A 1 kVA transformer's coil is wound on this part, which also carries its eleven terminals. Datum: the centre of the bore.

- Core: middle leg 50 x 66.6 mm, side windows 25 mm wide and 75 mm high. The yoke, 66.6 mm deep, lies across the top from 37.5 mm up.
- Coil: 21.1 mm deep, 70 mm high.
- Terminals: two rows at 7.5 mm pitch, up to seven in a row. Each hooks over a bar 2 mm thick and 10.5 mm high, front face at 40.3 mm, top at 56.5 mm. Its tongue, 5.8 mm wide and up to 2.7 mm thick, passes behind the bar. Its front stands on the flange out to 61.3 mm.
- Leads in 2.6 mm sleeves rise from the coil to each terminal and are laid in from the side.
- A wire may pull a terminal with 50 N.
- Hot spots near 120 °C; 2.5 kV test to the core.
- 20,000 a year.

Heat, voltage and the pull on the terminals point to flame-retardant nylon with 30% glass, injection moulded. Two jaws form the winding space, and slides form the bore and the rails.

The bore is 50.35 x 66.95 mm at mid-height and opens by 0.5° both ways, so the play on the leg runs from 0.35 to 1 mm. The tube measures 54.2 x 70.6 mm outside. Flanges 98.4 mm wide then give 22.1 mm for the coil and still clear the outer legs.

Eight slots a side cut the top flange from tube to edge, 3 mm wide and opening to 3.5 mm, so a sleeved lead drops in. Above them runs the 2 mm terminal bar, tied to the flange by 1.5 mm ribs. Its cells are 6.1 mm wide, 3 mm deep and open right through, so a tongue can hook underneath and the slide can withdraw. A thin wall, rising to 59 mm, screens the terminals from the yoke.

CAD program (build123d, mm):

```python
"""Bobbin."""

from math import radians, tan
from build123d import *

DRAFT = 0.5
SLOPE = tan(radians(DRAFT))
LEG = 25
STACK = 66.6
CORE_W = 6 * LEG
BOBBIN_W, BOBBIN_D, BOBBIN_H, BOBBIN_R, CHEEK = 98.4, 126, 74, 14, 2
BORE_PLAY, TUBE_W, TUBE_D, TUBE_R = 0.35, 54.2, STACK + 4, 2.5
PITCH, CELLS, LEAD_SLOTS, LEAD_SLOT_W, FINGER_R = 7.5, 12, 8, 3, 2
WALL_W, WALL_Y, WALL_TOP, WALL_R = 97, STACK / 2 + 0.5, 59, 3
RAIL_Y, RAIL_TOP, RAIL_H, RAIL_T, CELL_W = STACK / 2 + 7, 56.5, 10.5, 2, 6.1
RIB_T, RIB_Y, RIB_H, RIB_END, RIB_R = 1.5, RAIL_Y - 1.5, 1.6, 54.5, 4
COIL_H = BOBBIN_H - 2 * CHEEK
PLAY = 0.1


def drafted(width, depth):
    """Corners of a plan that narrows both ways from a parting at y = 0."""
    side = [(width / 2 - depth / 2 * SLOPE, -depth / 2), (width / 2, 0), (width / 2 - depth / 2 * SLOPE, depth / 2)]
    return side + [(-x, -y) for x, y in side]


def pocket(width, y0, y1, floor, depth, x=0):
    """A drafted hollow that opens upward from its floor, or downward if depth is negative."""
    with BuildPart() as hollow:
        with BuildSketch(Plane.XY.offset(floor)), Locations((x, (y0 + y1) / 2)):
            Rectangle(width, abs(y1 - y0))
        extrude(amount=abs(depth), dir=(0, 0, depth), taper=-DRAFT)
    return hollow.part


def bobbin_hollows():
    """Those that open upward (half the bore, the yoke's room, the rail's cells), and those that open downward."""
    width, depth = 2 * LEG + BORE_PLAY, STACK + BORE_PLAY
    cells = [pocket(CELL_W, side * TUBE_D / 2, side * (RAIL_Y - RAIL_T), RAIL_TOP - RAIL_H, LEG, (i - (CELLS - 1) / 2) * PITCH)
             for i in range(CELLS) for side in (-1, 1)]
    yoke = pocket(CORE_W, -WALL_Y, WALL_Y, BOBBIN_H / 2, 2 * LEG)
    return [pocket(width, -depth / 2, depth / 2, 0, BOBBIN_H), yoke, *cells], [pocket(width, -depth / 2, depth / 2, 0, -BOBBIN_H)]


top, wall, edge = BOBBIN_H / 2, TUBE_D / 2, BOBBIN_D / 2
with BuildPart() as rail:
    # ribs, which run out on the flange
    with BuildSketch(Plane.XZ.offset(wall)), Locations((0, top - 1)), GridLocations(PITCH, 0, CELLS + 1, 1):
        Rectangle(RIB_T, RAIL_TOP - RAIL_H - top + 2, align=(Align.CENTER, Align.MIN))
    extrude(amount=RIB_END - wall, taper=DRAFT)
    with BuildSketch(Plane.YZ) as rib:
        Polygon((0, top - 1), (0, RAIL_TOP), (-RIB_Y, RAIL_TOP), (-RIB_Y, top + RIB_H), (-RIB_END, top), (-RIB_END, top - 1), align=None)
        fillet(rib.vertices().sort_by_distance((-RIB_Y, top + RIB_H, 0))[0], RIB_R)
    extrude(amount=BOBBIN_W / 2, both=True, mode=Mode.INTERSECT)
    # the bar that carries the terminals, and the wall that screens them from the core
    with BuildSketch(Plane.XZ.offset(wall)), Locations((0, RAIL_TOP - RAIL_H / 2)):
        Rectangle(CELLS * PITCH + RIB_T + 2 * PLAY, RAIL_H)
    extrude(amount=RAIL_Y - wall, taper=DRAFT)
    with BuildSketch(Plane.XZ.offset(wall)) as guard:
        with Locations((0, top - 1)):
            Rectangle(WALL_W, WALL_TOP - top + 1, align=(Align.CENTER, Align.MIN))
        fillet(guard.vertices().group_by(Axis.Y)[-1], WALL_R)
    extrude(amount=STACK / 2 - wall)
with BuildPart() as bobbin:
    # flanges, the top one slotted down to the tube for the leads
    for z, slots in ((-top, 0), (top - CHEEK, LEAD_SLOTS)):
        with BuildSketch(Plane.XY.offset(z)) as plan:
            Polygon(*drafted(BOBBIN_W, BOBBIN_D))
            fillet(plan.vertices().filter_by(lambda v: abs(v.Y) > 1), BOBBIN_R)
            if slots:
                with PolarLocations(0, 2), Locations((0, -wall)), GridLocations(PITCH, 0, slots, 1):
                    Trapezoid(LEAD_SLOT_W + 2 * edge * SLOPE, edge, 90 - DRAFT, align=(Align.CENTER, Align.MAX), mode=Mode.SUBTRACT)
                fillet(plan.vertices().filter_by(lambda v: abs(v.Y) > edge - 1 and abs(v.X) < slots * PITCH / 2), FINGER_R)
        extrude(amount=CHEEK)
    # they thin toward their edges
    with BuildSketch(Plane.YZ):
        Polygon((-edge, -top), (edge, -top), (edge, top - (edge - WALL_Y) * SLOPE), (WALL_Y, top), (-WALL_Y, top),
                (-edge, top - (edge - WALL_Y) * SLOPE), align=None)
        Polygon(*[(y, z * (COIL_H / 2 + abs(y) * SLOPE)) for z in (-1, 1) for y in (z * edge, 0, -z * edge)], mode=Mode.SUBTRACT)
    extrude(amount=CORE_W / 2, both=True, mode=Mode.INTERSECT)
    with BuildSketch() as tube:
        Polygon(*drafted(TUBE_W, TUBE_D))
        fillet(tube.vertices().filter_by(lambda v: abs(v.Y) > 1), TUBE_R)
    extrude(amount=top - 1, both=True)
    with PolarLocations(0, 2):
        add(rail.part)
    add(sum(bobbin_hollows(), []), mode=Mode.SUBTRACT)

result = bobbin.part
```
